Behind a round port in a robot's skin sit the battery isolator and the charge socket. This part holds both. Datum: the port's axis, which is level and 67 mm below the underside of a 10 mm aluminium deck; distances outward are from the robot's upright axis.
- A tube from the port, 100 mm inside and 104 mm outside, ends 319 mm out. Together with this part it must keep hands out of the works.
- Isolator: 22.3 mm hole with a 3.2 mm wide notch, 24.1 mm over both; knob 44 mm across.
- Charge socket: 19.2 mm hole; head 24 mm across.
- The deck can be tapped M4 from below.
- A hand may push or pull with 100 N.
- Needed: 10 a year.

The part has to close the end of the tube and hang from the deck, so an L of sheet does it all: laser cut, one bend, powder coated.

The upright face stands 318 mm out, 1 mm behind the tube. It is 110 mm wide and reaches 54 mm below the port's axis, so it covers the 104 mm tube by 3 mm at the sides and 2 mm below.

The two holes lie 17 mm to one side of the axis and 28 mm to the other. That leaves 11 mm between knob and socket for fingers.

A 100 N push, 67 mm below the deck, bends the plate by 6.7 N·m. Across the two screw holes, where 101 × 3 mm is left, that is 44 MPa at most, comfortable for mild steel. The 28 mm flange turns outward and takes two M4 screws, 76 mm apart.

The model, in CadQuery:

```python
"""Switch bracket. Z is the robot's upright axis, with z = 0 on the floor; +x points outward along the port's axis, which lies at z = 325."""

import cadquery as cq

CLEAR = {3: 3.4, 4: 4.5, 5: 5.5, 6: 6.6, 8: 9}  # ISO 273 clearance holes
PORT_Z = 325
BUTTON_HOLE, BUTTON_NOTCH = 22.3, (3.2, 24.1)  # IEC 60947-5-1 panel hole; its notch's width, and the size over hole and notch
DECK_LOW = 392
BRACKET_R, BRACKET_W, BRACKET_T, BRACKET_LOW, BRACKET_FLANGE = 318, 110, 3, 271, 28  # behind the port
ISOLATOR_Y, CHARGE_Y, CHARGE_HOLE, BRACKET_SCREWS = -17, 28, 19.2, (335, 38)

BRACKET_FEET = [(BRACKET_SCREWS[0], side * BRACKET_SCREWS[1]) for side in (-1, 1)]
BRACKET_FACE = cq.Workplane("YZ", origin=(BRACKET_R, 0, PORT_Z))

back = BRACKET_R - BRACKET_T
bend = BRACKET_T  # inner radius
notch_top = BUTTON_NOTCH[1] - BUTTON_HOLE / 2

bracket = (
    cq.Workplane("XZ")
    .moveTo(back, BRACKET_LOW)
    .lineTo(back, DECK_LOW - BRACKET_T - bend)
    .tangentArcPoint((BRACKET_T + bend, BRACKET_T + bend))
    .lineTo(back + BRACKET_FLANGE, DECK_LOW)
    .lineTo(back + BRACKET_FLANGE, DECK_LOW - BRACKET_T)
    .lineTo(BRACKET_R + bend, DECK_LOW - BRACKET_T)
    .tangentArcPoint((-bend, -bend))
    .lineTo(BRACKET_R, BRACKET_LOW)
    .close()
    .extrude(BRACKET_W / 2, both=True)
)

bracket = (
    bracket.copyWorkplane(cq.Workplane("XY", origin=(0, 0, DECK_LOW)))
    .pushPoints(BRACKET_FEET)
    .hole(CLEAR[4], BRACKET_T)
)

# For the charge socket and the isolator, whose lug sits in the notch.
bracket = (
    bracket.copyWorkplane(BRACKET_FACE)
    .pushPoints([(ISOLATOR_Y, 0)])
    .circle(BUTTON_HOLE / 2)
    .cutBlind(-BRACKET_T)
    .pushPoints([(CHARGE_Y, 0)])
    .circle(CHARGE_HOLE / 2)
    .cutBlind(-BRACKET_T)
    .pushPoints([(ISOLATOR_Y, notch_top / 2)])
    .rect(BUTTON_NOTCH[0], notch_top)
    .cutBlind(-BRACKET_T)
)

result = bracket
```
